The folding arms of a quadcopter must snap home at both ends of a 120° swing. A spring-loaded part in each arm's root does this against fixed ridges. Heights are from the floor of the root's cup.

- Fixed seat at 12.1 mm with two opposite ridges, 1.4 mm high, between radii of 4.1 and 5.9 mm. Their tops are 6° wide; their flanks fall 1 mm in 14.5°. At mid-swing they stand over the two slots named below.
- Fixed post through the centre, 5.0 mm at its foot and 5.2 mm near the top; in its last millimetre it flares to 6.9 mm at the seat.
- Cup radius 6.2 mm. Two opposite slots between ribs, 2.8 mm wide outside a radius of 5 mm, must turn the part and let it slide. Cup and ribs end at 7.2 mm; above them, at the front arms, the body's wall comes within 6.2 mm of the axis.
- Spring 7.6 mm outside, from the floor: 41 N at the stops, 53 N at most, about 9.3 mm long when fitted.
- Beside the spring, leads and a guard wall reach up to 3.6 mm, but not in the slots.
- At the stops the part must still press the arm home despite play.
- The arm, 100 mm long, must let go by hand below 8 N. 200,000 a year, unlubricated.

Pressing the arm home means resting on a slope, never in a notch. At each stop the ridges bear on the flanks of two lobes, and the cam could still rise 0.45 mm, which takes up play. The flanks match the ridges, 14.5° to the millimetre, or about 38°. With 41 N at 5 mm radius that gives 0.16 N m before friction. Between the stops each lobe rises a further 0.2 mm to its middle, so there is no notch at mid-swing; on so gentle a slope friction holds the arm where it is left.

Acetal slides dry on plastic with low friction, which keeps the release force down, and it moulds well at this size.

A tube 9.6 mm across guides the spring and ends 5.3 mm below the face, above the leads. Only the two keys, 2.5 mm wide, go on down to 8.8 mm, where they run in the slots. A 0.9 mm plate takes the spring's push, and its 5.5 mm hole clears the post. The rim turns above the cup, at 7.6 mm or higher, and a small flat on it keeps the gate's scar off the body's wall, 0.3 mm away.

The part in build123d (millimetres):

```python
"""Detent cam. Its face lies on z = 0, with the lobes above it; below, a tube takes the spring and carries the two keys."""

import math
from build123d import *

DRAFT = 0.6
PLAY = 0.15  # a side, between moulded pieces that slide or turn
SWING = 120
POST_D = 5.0
GUARD_R = (3.9, 4.7)
KEY_W = 2.6
KEY_R = 4.95
CAM_R, CAM_FLAT, CAM_PLATE, CAM_HEAD, CAM_TUBE, CAM_H = 5.9, 5.5, 0.9, 1.7, 5.3, 8.8
RIDGE_TOP = 6
RAMP = 14.5
LOBE_H, LOBE_CROWN, CAM_GAP = 1.2, 0.2, 0.45


def outline(points, radius=0):
    """A flat face through corners (x, y) or (x, y, radius)."""
    corners = [Vector(p[0], p[1]) for p in points]
    runs = []
    for k, here in enumerate(corners):
        r = points[k][2] if len(points[k]) > 2 else radius
        back, on = (corners[k - 1] - here).normalized(), (corners[(k + 1) % len(corners)] - here).normalized()
        half = math.radians(back.get_angle(on)) / 2
        runs.append((here + back * r / math.tan(half), here + (back + on).normalized() * (r / math.sin(half) - r), here + on * r / math.tan(half)) if r else (here,))
    edges = []
    for run, following in zip(runs, runs[1:] + runs[:1]):
        edges += [Edge.make_three_point_arc(*run)] if len(run) > 1 else []
        edges += [Edge.make_line(run[-1], following[0])] if (run[-1] - following[0]).length > 1e-6 else []
    return Face(Wire(edges))


def oblong(x0, x1, y0, y1, radius=0):
    return outline([(x0, y0), (x1, y0), (x1, y1), (x0, y1)], radius)


def pair(*shapes):
    return [copy for shape in shapes for copy in (shape, shape.mirror(Plane.XZ))]


def drafted(face, start, end, angle=DRAFT, plane=Plane.XY):
    """The face, full size at height start above the plane, and drawn in by the draft toward end."""
    face = face.faces()[0]
    face = face if face.normal_at().Z > 0 else -face
    way = (0, 0, abs(end - start))
    solid = Solid.extrude_taper(face, way, angle) if angle else Solid.extrude(face, way)
    return plane.location * Pos(0, 0, start) * (solid if (solid.center().Z > 0) == (end > start) else solid.mirror(Plane.XY))


def peg(at, d, start, end, angle=DRAFT, plane=Plane.XY):
    """A boss or a core pin: d across at height start, narrowing by the draft toward end."""
    height = abs(end - start)
    base = Plane((*at, start), x_dir=(1, 0, 0), z_dir=(0, 0, end - start))
    solid = Solid.make_cone(d / 2, d / 2 - height * math.tan(math.radians(angle)), height, base) if angle else Solid.make_cylinder(d / 2, height, base)
    return plane.location * solid


def polar(r, angle):
    return r * math.cos(math.radians(angle)), r * math.sin(math.radians(angle))


def turned(profile):
    """A round solid about z from corners (r, z)."""
    return Solid.revolve(Plane.XZ * outline(profile), 360, Axis.Z)


def face_cams(profile, inner):
    """Two cams on z = 0, opposite each other, with radial flanks through (angle, height)."""
    sections = [Wire.make_polygon([(*polar(r, angle), z) for r, z in ((1, -0.2), (CAM_R + 2, -0.2), (CAM_R + 2, height), (1, height))]) for angle, height in profile]
    cam = Solid.make_loft(sections, ruled=True) & turned([(inner, -1), (CAM_R, -1), (CAM_R, 2), (inner, 2)])
    return [cam, Rot(0, 0, 180) * cam]


flank = lambda height: SWING / 2 - RIDGE_TOP / 2 - RAMP * (height - CAM_GAP)
rise = [(-flank(-0.1), -0.1), (-flank(LOBE_H), LOBE_H)]
with BuildPart() as cam:
    add(turned([(0, 0), (CAM_R, 0), (CAM_R, -CAM_HEAD), (CAM_R - 0.07, 0.4 - CAM_H), (CAM_R - 0.5, -CAM_H), (0, -CAM_H)]))
    add(face_cams([*rise, (0, LOBE_H + LOBE_CROWN), *[(-angle, height) for angle, height in reversed(rise)]], GUARD_R[0]))
    beside_keys = drafted(oblong(-CAM_R - 1, CAM_R + 1, KEY_W / 2 - 0.05, CAM_R + 1), -CAM_H, -CAM_HEAD, 0.5)
    add(pair(beside_keys - peg((0, 0), 2 * (KEY_R - PLAY), -CAM_HEAD, -CAM_TUBE, 0.5)), mode=Mode.SUBTRACT)
    add([peg((0, 0), 2 * GUARD_R[0] + 0.1, -CAM_H, -CAM_PLATE, 0.5), peg((0, 0), POST_D + 0.5, 0, -CAM_HEAD, 0)], mode=Mode.SUBTRACT)
    add(drafted(oblong(-CAM_R, CAM_R, CAM_FLAT, CAM_R + 1), 0, -CAM_HEAD, 0), mode=Mode.SUBTRACT)  # room for the gate's scar

result = cam.part
```
